One half of a prosthetic thumb's body, on the -X side of its middle plane, covers the drive and carries the hinge of the tip; 200 are needed a year. The datum is the thumb's tilt axis, with Y to the nail and Z along the drive. The drive's column is 9.4 mm wide and ends at Z = 31.5, with a 5 mm rib in front. Screws of 1.6 mm arrive from the other half at Y, Z = -6.7, 16.8; -6.7, 21; and 12.5, 37.5. On the drive's 7 mm slider a cross pin 18 mm long travels from Z = 44 to 34 with a 4.8 mm roller on it; a link 1.5 mm thick swings from X = -7.25 outward, and one 3 mm thick runs on the middle plane to the tip. The 13 mm motor lies at Y = 10.95 up to Z = 28.5. The tip, 9.8 mm wide at its tongue, hinges on a 4 mm pivot at 4.5, 64.5. A rubber cuff is tied on from Z = 26 to 30. The tip may be pushed with 50 N from either face.

The inside has to follow a column, a roller, a link and a motor, in a thumb about 23 mm wide. Sintered PA12 gives such a shape without a tool, with walls mostly from 1.2 mm. The thinnest, about 0.8 mm, lies in front of the upper corner of the rib's seat, where it only covers the rib. The pivot hole is finished in a jig.

Two screws at the foot alone would leave a push on the tip to bend the shell about them. So the shell has a front and a back rail, 5.1 mm apart, with the 4.8 mm roller between them. The slider then supports the shell further up, from either face, wherever it stands in its travel.

The side link runs outside the back rail, with 0.25 mm to a flat inner wall that keeps it upright.

At the top an ear of 4.8 mm radius holds the pivot, with its head sunk, beside a gap that leaves the tongue 0.2 mm. Outside, a groove 3.8 mm wide takes the cuff. The web side is flattened below it, to make room for the folded rubber. A small clip inside holds the motor's lead.

CAD program (build123d, mm):

```python
"""Thumb shell."""

import math
from bisect import bisect
from collections import namedtuple
from itertools import accumulate, pairwise
from build123d import *

Bore = namedtuple("Bore", "at along d depth kind")
Oval = namedtuple("Oval", "a b n turn bulge toward", defaults=(2, 0, 0, 0))
PX = (1, 0, 0)
NX = (-1, 0, 0)


def polar(r, angle, centre=(0, 0)):
    return centre[0] + r * math.cos(math.radians(angle)), centre[1] + r * math.sin(math.radians(angle))


PITCH = {1.6: 0.35, 2: 0.4, 2.5: 0.45, 3: 0.5, 5: 0.5, 10: 1.5}  # ISO metric coarse; M5 is fine
DRILL_POINT, REAM_STOCK, REAM_RUNOUT = 140, 0.2, 0.6
PIVOT_D = 4
FORK = 5.1
PIVOT_SEAT = 7.5
PIVOT_HEAD_D = 6
FORMING_PILOT, NYLON_STOCK = 1.3, 0.015  # for 1.6 thread-forming screws; what a sintered hole leaves to its reamer
FAR = 150
EAR_R = 4.8
EYE_R = 2.3
DRIVE_LINK_T = 3
COLUMN_HALF = 4.7
GUIDE_D = 7
THUMB_SLIDER_Z = 44
THUMB_COLUMN = 31.5
THUMB_JOINT = (4.5, 64.5)
SIDE_LINK_X = 7.25
SIDE_LINK_T = 1.5
CROSSHEAD_L = 18
SPACER_D = 4.8
RAIL_Y, RAIL_X, RAIL_FOOT = SPACER_D / 2 + 0.15, (GUIDE_D / 2 + 0.4, SIDE_LINK_X - 0.3), 33  # the link spacers roll between rails of the shells
SHELL_SCREWS, SHELL_SEAT, SHELL_WALL = [(-6.7, 16.8), (-6.7, 21), (12.5, 37.5)], 5.8, 1.3
RIB_HALF, RIB_FRONT, RIB_TOP, SADDLE_TOP = 2.5, -8.6, 23, 46.5
SHELL_CLIP = (-COLUMN_HALF - 1.3, -1, 14.7)
CLIP_L = 3.4
CLIP_BORE = 2.1
THUMB = [(13, -11.5, 11.5, -11.5, 20, 3, 3), (20, -11.5, 11.5, -10.5, 20, 3, 3), (28, -11.5, 11.5, -7, 20, 3, 3), (36, -11.5, 11.5, -6, 18, 3, 3),
         (45, -11, 11, -6, 14.5, 3, 2.5), (55, -10, 10, -6.5, 11, 3, 2.5), (72, -8.3, 8.3, -6, 10, 3.5, 3)]
WEB_SIDE, FOLD_FLAT, NECK_Z, NECK_L, NECK_WALL = 210, 10.4, 26, 3.8, 1.2
NECK, NECK_AT = Oval(10.5, 12.9, 3, -WEB_SIDE), Pos(0, 6.1, NECK_Z) * Rot(0, 0, WEB_SIDE)  # the groove round the thumb


def pivot_bores(y, z):
    return [Bore((10, y, z), NX, PIVOT_D, 20, "ream"), *(Bore((10 * s, y, z), (-s, 0, 0), PIVOT_HEAD_D + 0.3, 10 - PIVOT_SEAT, "flat") for s in (1, -1))]


def shell_bores(side):
    fixing = [Bore((0, *p), PX, 1.8, 12, "drill") if side > 0 else Bore((0, *p), NX, FORMING_PILOT, 6.6, "flat") for p in SHELL_SCREWS]
    return [*pivot_bores(*THUMB_JOINT), *fixing, *(Bore((12, *p), NX, 3.3, 12 - SHELL_SEAT, "flat") for p in SHELL_SCREWS if side > 0)]


def wrap(*circles):
    """The outline of a band laid anticlockwise round circles (u, v, r); a negative r is a hollow, 0 a corner."""
    lines, edges = [], []
    for (u, v, r), (p, q, s) in zip(circles, circles[1:] + circles[:1]):
        heading = math.degrees(math.atan2(q - v, p - u) + math.asin((r - s) / math.hypot(p - u, q - v)))
        lines.append((polar(r, heading - 90, (u, v)), polar(s, heading - 90, (p, q)), heading))
    for (a, b, heading), (c, _, _) in zip(lines, lines[1:] + lines[:1]):
        edges.append(Edge.make_line(a, b))
        if math.dist(b, c) > 1e-6:
            edges.append(Edge.make_tangent_arc(b, polar(1, heading), c))
    return Face(Wire(edges))


def outline(*corners):
    """An anticlockwise polygon of corners (u, v), or (u, v, r) where they are rounded."""
    circles = []
    for a, b, c in zip(corners[-1:] + corners[:-1], corners, corners[1:] + corners[:1]):
        here, r = Vector(b[:2]), b[2] if len(b) > 2 else 0
        back, on = (Vector(a[:2]) - here).normalized(), (Vector(c[:2]) - here).normalized()
        centre = here + (back + on) * (r / abs(on.cross(back).Z)) if r else here
        circles.append((centre.X, centre.Y, math.copysign(r, on.cross(back).Z)))
    return wrap(*circles)


def oblong(u0, u1, v0, v1, r=0):
    return outline((u0, v0, r), (u1, v0, r), (u1, v1, r), (u0, v1, r))


def along_x(face, x0, x1):
    """An outline in Y and Z, drawn out along X."""
    return Solid.extrude(Plane.YZ.offset(x0) * face, (x1 - x0, 0, 0))


def along_z(face, z0, z1):
    return Solid.extrude(Plane.XY.offset(z0) * face, (0, 0, z1 - z0))


def pilot(bore):
    """Diameter and full-size depth of the drill that opens a hole."""
    if bore.kind == "tap":
        return round(bore.d - PITCH[bore.d], 2), bore.depth + 1.6 * PITCH[bore.d]
    if bore.kind == "ream":
        return round(bore.d - REAM_STOCK, 1), bore.depth + REAM_RUNOUT
    return bore.d, bore.depth


def point_length(d):
    return d / 2 / math.tan(math.radians(DRILL_POINT / 2))


def holes(bores, stock=0):
    """Cuts the holes from the piece that is being built."""
    for bore in bores:
        (d, depth), r = pilot(bore), (bore.d - stock * (bore.kind == "ream")) / 2
        wall = {"sink": [(r, 0), (0, r)], "flat": [(r, 0), (r, depth), (0, depth)], "seat": [(r, 0), (r, depth), (0, depth)], "drill": [(r, 0), (r, depth), (0, depth + point_length(d))]}.get(
            bore.kind, [(r, 0), (r, bore.depth), (d / 2, bore.depth), (d / 2, depth), (0, depth + point_length(d))])
        tool = Solid.revolve(Plane.XZ * outline((0, 0), *wall), 360, Axis.Z)
        add(Plane(bore.at, z_dir=bore.along) * tool, mode=Mode.SUBTRACT)


def section(z, x0, x1, y0, y1, n, mid):
    """A skin's outline at height z. n: 2 an ellipse, 3 full, 6 nearly square."""
    x, half, edges = (x0 + x1) / 2, (x1 - x0) / 2, []
    for high in (y1 - mid, y0 - mid):
        turns = [k * math.pi / 200 for k in range(201)]
        fine = [(x + half * math.copysign(abs(math.cos(t)) ** (2 / n), math.cos(t)), mid + high * round(math.sin(t), 12) ** (2 / n), z) for t in turns]
        run = [0, *accumulate(map(math.dist, fine, fine[1:]))]
        spots = [(bisect(run, s) - 1, s) for s in (run[-1] * k / 12 for k in range(1, 12))]
        between = [Vector(fine[i]) + (Vector(fine[i + 1]) - Vector(fine[i])) * ((s - run[i]) / (run[i + 1] - run[i])) for i, s in spots]
        ways = [Vector(0, math.copysign(run[-1] / 12, way * high), 0) for way in (1, -1)]
        edges.append(Edge.make_spline([Vector(fine[0]), *between, Vector(fine[-1])], ways, parameters=list(range(13)), scale=False))
    return Wire(edges)


def dome(row, depth):
    """Rows that close a skin's end over that depth."""
    z, x0, x1, y0, y1, n, mid = row
    x = (x0 + x1) / 2
    return [(z + depth * (1 - math.sqrt(1 - f * f)), x + (x0 - x) * f, x + (x1 - x) * f, mid + (y0 - mid) * f, mid + (y1 - mid) * f, n, mid)
            for f in (0.12, 0.2, 0.3, 0.4, 0.5, 0.6, 0.7, 0.8, 0.87, 0.93, 0.97)]


def even(rows, count):
    """Rows at even steps, on curves that pass through the given ones without overshooting."""
    steps = [math.hypot(b[0] - a[0], max(abs(v - u) for u, v in zip(a[1:5], b[1:5]))) for a, b in zip(rows, rows[1:])]
    rates = [[(v - u) / h for u, v in zip(a, b)] for a, b, h in zip(rows, rows[1:], steps)]
    slopes = [rates[0], *([2 * p * q / (p + q) if p * q > 0 else 0 for p, q in zip(a, b)] for a, b in zip(rates, rates[1:])), rates[-1]]
    out = []
    for i in range(count):
        s, k = i * sum(steps) / (count - 1), 0
        while k < len(steps) - 1 and s > steps[k]:
            s, k = s - steps[k], k + 1
        t, h = s / steps[k], steps[k]
        out.append([(1 + 2 * t) * (1 - t) ** 2 * a + t * (1 - t) ** 2 * h * p + t * t * (3 - 2 * t) * b + t * t * (t - 1) * h * q
                    for a, b, p, q in zip(rows[k], rows[k + 1], slopes[k], slopes[k + 1])])
    return out


def skin(rows, wall=0, start=0, end=0, past=1, count=20):
    """A smooth solid through rows, or the room that lies a wall inside it. start and end: depth of a dome there; a room runs past an open end."""
    def slope(k, i):
        a, b = rows[max(k - 1, 0)], rows[min(k + 1, len(rows) - 1)]
        return (b[i] - a[i]) / (b[0] - a[0])

    rows = [(r[0], *(r[i] + wall * math.hypot(1, slope(k, i)) * (1 if i % 2 else -1) for i in range(1, 5)), *r[5:]) for k, r in enumerate(rows)]
    for way, depth in ((1, start), (-1, end)):
        first, *rest = rows[::way]
        first = (first[0] + way * (wall if depth else -past * bool(wall)), *first[1:])
        rows = ((dome(first, way * (depth - wall)) if depth else [first]) + rest)[::way]
    return Solid.make_loft([section(*r) for r in even(rows, count)])


def on_oval(oval, angle, out=0):
    u, v = polar(1, angle - oval.turn)
    r = (abs(u / (oval.a + out)) ** oval.n + abs(v / (oval.b + out)) ** oval.n) ** (-1 / oval.n)
    return Vector(polar(r + oval.bulge * math.cos(math.radians(angle - oval.toward) / 2) ** 8, angle))


def round_oval(oval, out=0, place=Location()):
    return [Plane(place).from_local_coords(on_oval(oval, angle, out)) for angle in range(90, 450, 10)]


def loop(points):
    """A smooth closed line through points, in two runs."""
    twice = points + points
    return Wire([Edge.make_spline(twice[a:b + 1], [(twice[k + 1] - twice[k - 1]) * ((b - a) / 2) for k in (a, b)], parameters=[k / (b - a) for k in range(b - a + 1)], scale=False)
                 for a, b in pairwise((0, len(points) // 4, len(points)))])


def oval_block(oval, out, z0, z1):
    return along_z(Face(loop(round_oval(oval, out))), z0, z1)


def hoop(oval, inner, outer, z0, z1):
    return along_z(Face(loop(round_oval(oval, outer)), [loop(round_oval(oval, inner))]), z0, z1)


side = -1

(joint_y, joint_z), guide = THUMB_JOINT, SIDE_LINK_X + SIDE_LINK_T + 0.25
with BuildPart() as room:
    add(skin(THUMB, SHELL_WALL))
    with BuildSketch(Plane.XZ):  # flat sides guide the side links
        add(outline((-guide, 0), (guide, 0), (guide, 47), (FORK, 51), (FORK, 80), (-FORK, 80), (-FORK, 51), (-guide, 47)))
    extrude(amount=FAR, both=True, mode=Mode.INTERSECT)
    with BuildSketch(Plane.YZ):  # saddle that bears on the housing's column and runs on as the front rail, and the upper screw's boss
        add(oblong(-FAR, -RAIL_Y, 0, SADDLE_TOP))
        add(wrap((*SHELL_SCREWS[2], 2.4), (SHELL_SCREWS[2][0] + 8, SHELL_SCREWS[2][1], 2.4)))
    extrude(amount=FAR, both=True, mode=Mode.SUBTRACT)
    with BuildSketch(Plane.YZ.offset(side * RAIL_X[0])):  # back rail, on a web that arches over the motor's lead
        add(outline((RAIL_Y, RAIL_FOOT), (RAIL_Y + 2, RAIL_FOOT), (RAIL_Y + 5, RAIL_FOOT + 3, 3), (FAR, RAIL_FOOT + 3), (FAR, SADDLE_TOP), (RAIL_Y, SADDLE_TOP)))
    extrude(amount=side * (RAIL_X[1] - RAIL_X[0]), mode=Mode.SUBTRACT)
    add(NECK_AT * hoop(NECK, -NECK_WALL, 4, -NECK_WALL, NECK_L + NECK_WALL), mode=Mode.SUBTRACT)
    with BuildSketch(Plane(SHELL_CLIP)):  # clips the motor's lead
        add(oblong(-5, 1.2, -5, 2.3))
        Circle(CLIP_BORE / 2, mode=Mode.SUBTRACT)
        Rectangle(2, 1.1, align=(Align.MIN, Align.CENTER), mode=Mode.SUBTRACT)
    extrude(amount=CLIP_L / 2 + 0.2, both=True, mode=Mode.SUBTRACT)
with BuildPart() as shell:
    add(skin(THUMB))
    with BuildSketch(Plane.YZ):
        add(wrap((-20, 0, 0), (30, 0, 0), (30, 30, 0), (joint_y, joint_z, EAR_R), (-6, 51.5, 0), (-20, 51.5, 0)))
    extrude(amount=FAR, both=True, mode=Mode.INTERSECT)
    with Locations(Rot(0, 0, WEB_SIDE) * Pos(FOLD_FLAT, 0, 0)):  # room for the boot's folds when the thumb closes on the palm
        Box(FAR, FAR, NECK_Z + 1, align=(Align.MIN, Align.CENTER, Align.MIN), mode=Mode.SUBTRACT)
    add(NECK_AT * oval_block(NECK, 4, 0, NECK_L), mode=Mode.SUBTRACT)  # groove for the boot's cuff
    add(NECK_AT * oval_block(NECK, 0, 0, NECK_L))
    add(room.part, mode=Mode.SUBTRACT)
    with BuildSketch(Plane.YZ):  # seat of the housing's rib
        add(outline((RIB_FRONT - 0.3, 0), (0, 0), (0, RIB_TOP + 4.3), (-COLUMN_HALF + 0.3, RIB_TOP + 4.3), (RIB_FRONT - 0.3, RIB_TOP - 1)))
    extrude(amount=RIB_HALF, both=True, mode=Mode.SUBTRACT)
    for half, y0, y1, z0, z1 in [(FORK, -2, 20, joint_z - 8, 80), (DRIVE_LINK_T / 2 + 0.4, -10, 0, 46, 60), (COLUMN_HALF + 0.15, -COLUMN_HALF - 0.1, 0, 0, THUMB_COLUMN + 0.3),
                                 (GUIDE_D / 2 + 0.4, -COLUMN_HALF - 0.1, 0, 0, SADDLE_TOP + 1), (CROSSHEAD_L / 2 + 0.3, -1.6, 1.6, THUMB_COLUMN, THUMB_SLIDER_Z + 1.8)]:
        add(along_x(oblong(y0, y1, z0, z1), -half, half), mode=Mode.SUBTRACT)  # fork, link notch, seat of the column, ways of slider and crosshead pin
    with BuildSketch(Plane.YZ):  # way of the side links
        add(outline((-RAIL_Y, RAIL_FOOT), (RAIL_Y, NECK_Z - 2), (RAIL_Y, SADDLE_TOP), (-RAIL_Y, SADDLE_TOP, EYE_R)))
    extrude(amount=guide, both=True, mode=Mode.SUBTRACT)
    split(bisect_by=Plane.YZ, keep=Keep.TOP if side > 0 else Keep.BOTTOM)
    holes(shell_bores(side), NYLON_STOCK)

result = shell.part
```
